A small rail trolley needs a holder for each of its four wheels, 80 a year.
1. It joins the upright outer face of a steel beam, 24 mm high, which is painted only once the holders are on. The wheel's axle lies 33 mm out from that face and 13 mm above the beam's lower edge.
2. The wheel is 27 mm wide, with a 32 mm tread and a 40 mm flange. A 1.4 mm ring stands at each side of it.
3. The wheel turns on a shoulder screw: shoulder 8 mm in diameter and 45 mm long, then an M6 nut. The tightened nut must not squeeze the wheel.
4. The rail's top is 16 mm below the axle and must stay clear.
5. Worst load: 100 N upward at the wheel, with 50 N sideways.
6. Dry indoor use. The wheel must come out with hand tools.

Wheel and rings take 29.8 mm, so the slot is 30 mm wide and leaves 0.2 mm of float. Its floor is 24 mm from the axle, 4 mm clear of the flange.

The nut is the real problem. If the ears were wider than the screw's shoulder, it would pull them in against the wheel. I mill them to 44.6 mm across, so it locks on the 45 mm shoulder instead.

That leaves ears 7.3 mm thick. If one takes all 50 N sideways, its root sees 50 x 24 / (20 x 7.3² / 6) = 7 MPa, so strength doesn't set the size. The 20 mm height fits within the beam's face and stays 6 mm above the rail, and the end is rounded about the axle.

S235 flat bar welds straight to the beam. It is sawn, rounded, slotted and milled. The 8 mm hole is reamed through both ears after welding, because the heat moves them. Paint comes last, with the slot and the hole masked, as a coat on both faces of the slot could take most of the float.

The part in build123d (millimetres):

```python
"""Wheel fork. The origin lies on the beam's outer face, level with the axle and 13 mm above the beam's lower edge.
z points away from the beam, x up and y along the axle."""

import math
from typing import NamedTuple
from build123d import *

Y = Vector(0, 1, 0)
ABOVE = (Align.CENTER, Align.CENTER, Align.MIN)
PITCH = {2: 0.4, 3: 0.5, 4: 0.7, 5: 0.8, 6: 1, 8: 1.25, 10: 1.5, 15: 1}  # ISO coarse threads, and the fine one of a KM2 bearing nut
BEARING = {"688": (8, 16, 5, 10.6), "608": (8, 22, 7, 12.5), "624": (4, 13, 5, 6.9), "6802": (15, 24, 5, 17.9)}  # bore, outside, width, inner ring
FORK_W, FORK_H, FORK_GAP, FORK_BACK, FORK_REACH = 45, 20, 30, 9, 33
FORK_EARS = 44.6
WHEEL_PIN_D = BEARING["688"][0]


class Drilling(NamedTuple):
    """A hole made from the point at, along a direction. A blind one ends in the drill's point."""
    at: tuple
    along: Vector
    d: float
    depth: float
    blind: bool = False
    tap: bool = False
    ream: bool = False
    sink: float = 0

    @property
    def core(self):
        return round(self.d - PITCH[self.d], 2) if self.tap else self.d

    @property
    def drilled(self):
        """Depth of the drill's full diameter."""
        return self.depth + (3 * PITCH[self.d] if self.tap and self.blind else 0)


def drill(holes):
    for h in holes:
        with Locations(Plane(h.at, z_dir=h.along)):
            Cylinder(h.d / 2, h.depth, align=ABOVE, mode=Mode.SUBTRACT)
            if h.sink:
                Cone(h.sink / 2, h.d / 2, (h.sink - h.d) / 2, align=ABOVE, mode=Mode.SUBTRACT)
            if h.blind:
                Cylinder(h.core / 2, h.drilled, align=ABOVE, mode=Mode.SUBTRACT)
                with Locations((0, 0, h.drilled)):
                    Cone(h.core / 2, 0, h.core / 2 / math.tan(math.radians(59)), align=ABOVE, mode=Mode.SUBTRACT)


def block(xs, ys, zs, mode=Mode.ADD):
    with Locations((sum(xs) / 2, sum(ys) / 2, sum(zs) / 2)):
        Box(xs[1] - xs[0], ys[1] - ys[0], zs[1] - zs[0], mode=mode)


def span(size, middle=0):
    return middle - size / 2, middle + size / 2


FORK_HOLES = [Drilling((0, -FORK_W / 2, FORK_REACH), Y, WHEEL_PIN_D, FORK_W, ream=True)]

with BuildPart() as fork:
    with BuildSketch(Plane.XZ):
        Rectangle(FORK_H, FORK_REACH, align=(Align.CENTER, Align.MIN))
        with Locations((0, FORK_REACH)):
            Circle(FORK_H / 2)
    extrude(amount=FORK_W / 2, both=True)
    block(span(FORK_H), span(FORK_GAP), (FORK_BACK, FORK_REACH + FORK_H), Mode.SUBTRACT)
    for outside in ((-FORK_W, -FORK_EARS / 2), (FORK_EARS / 2, FORK_W)):
        block(span(FORK_H), outside, (FORK_BACK, FORK_REACH + FORK_H), Mode.SUBTRACT)
    drill(FORK_HOLES)

result = fork.part
```
